- Top of a drone motor's rotor: links shaft, magnet-carrying steel ring and propeller. Datum: the propeller's seat, z up.
- Shaft: 8.02 mm end reaching z = 2.5. A spacer ring supports the bell at z = −5, and an M5 screw with washer pulls it down from above.
- Steel ring: 68 mm outside, 65.6 mm bore, top edge at z = −6; bonded. The magnets inside it reach up to z = −10.5.
- Propeller hub: 16 mm bore, four M3 screws on a 22 mm circle.
- Under the hub hang two M4 locknuts, 8.1 mm over corners and 5 mm deep, 22 mm from the axis on opposite sides, each midway between two of the M3 screws. Their bolts end at z = −6.3.
- The still winding is 59 mm across, reaches z = −7.5 and needs cooling air.
- 117 N of thrust, 3.5 N·m, 6,000 rpm.
- Yearly need: 3,000.

At 6,000 rpm the bell's bore, pilot and ring seat must share one axis, so it is turned from 6061.

The plate is 3.5 mm thick. A 30 mm boss in the middle lifts the propeller's seat 1.5 mm above it and gives the M3 threads 5 mm. A 15.95 mm pilot centres the hub. The 8 mm bore presses onto the shaft.

The propeller's locknuts would hit a closed plate. Eight 10 mm holes on the 22 mm radius solve this: two of them take the nuts, and the others let air to the winding. Equal spacing keeps the balance, and 6.8 mm of metal remains between holes.

A 3 mm spigot, 0.04 mm smaller than the steel ring's bore, centres and holds that ring. The 3.5 N·m put about 0.2 MPa on its glue.

The model, in OpenSCAD:

```openscad
// Bell. The propeller's seat lies at z = 44.5 here.

$fn = 96;
eps = 0.01;

STATOR_D = 62;
AIR_GAP = 0.3;
BELL_D = 68;
FLUX_ID = 65.6;
FLUX_TO = 38.5;
BELL_TOP = 43;
BELL_UNDER = 39.5;
SPIGOT_Z = 35.5;
BOSS_D = 30;
PILOT_D = 16;
PILOT_TOP = 47.5;
VENT_R = 22;
VENT_D = 10;
VENTS = 8;  // the nuts of the blade bolts dip into two of them
SHAFT_END_D = 8;
BOND = 0.04;  // play of a bonded seat, off the inner part
HUB_Z = 44.5;
HUB_SCREW_R = 11;

module bell_profile() {
    r = BELL_D / 2;
    bore = SHAFT_END_D / 2;
    spigot = (FLUX_ID - BOND) / 2;
    recess = STATOR_D / 2 + AIR_GAP;
    pilot = PILOT_D / 2 - 0.025;

    polygon([
        [bore, BELL_UNDER + 0.5],
        [bore + 0.5, BELL_UNDER],
        [recess, BELL_UNDER],
        [recess, SPIGOT_Z],
        [spigot - 0.4, SPIGOT_Z],
        [spigot, SPIGOT_Z + 0.4],
        [spigot, FLUX_TO],
        [r, FLUX_TO],
        [r, BELL_TOP - 1],
        [r - 1, BELL_TOP],
        [BOSS_D / 2 + 1, BELL_TOP],
        [BOSS_D / 2, BELL_TOP + 1],
        [BOSS_D / 2, HUB_Z],
        [pilot, HUB_Z],
        [pilot, PILOT_TOP - 0.4],
        [pilot - 0.4, PILOT_TOP],
        [bore, PILOT_TOP]
    ]);
}

module vents() {
    for (k = [0 : VENTS - 1])
        rotate([0, 0, 360 / VENTS * k])
            translate([VENT_R, 0, BELL_UNDER - eps])
                cylinder(d = VENT_D, h = BELL_TOP - BELL_UNDER + 2 * eps);
}

module hub_screws() {
    for (k = [0 : 3])
        rotate([0, 0, 45 + 90 * k])
            translate([HUB_SCREW_R, 0, BELL_UNDER - eps])
                cylinder(r = 1.5, h = HUB_Z - BELL_UNDER + 2 * eps);
}

module bell() {
    difference() {
        rotate_extrude($fn = 192) bell_profile();
        vents();
        hub_screws();
    }
}

bell();
```
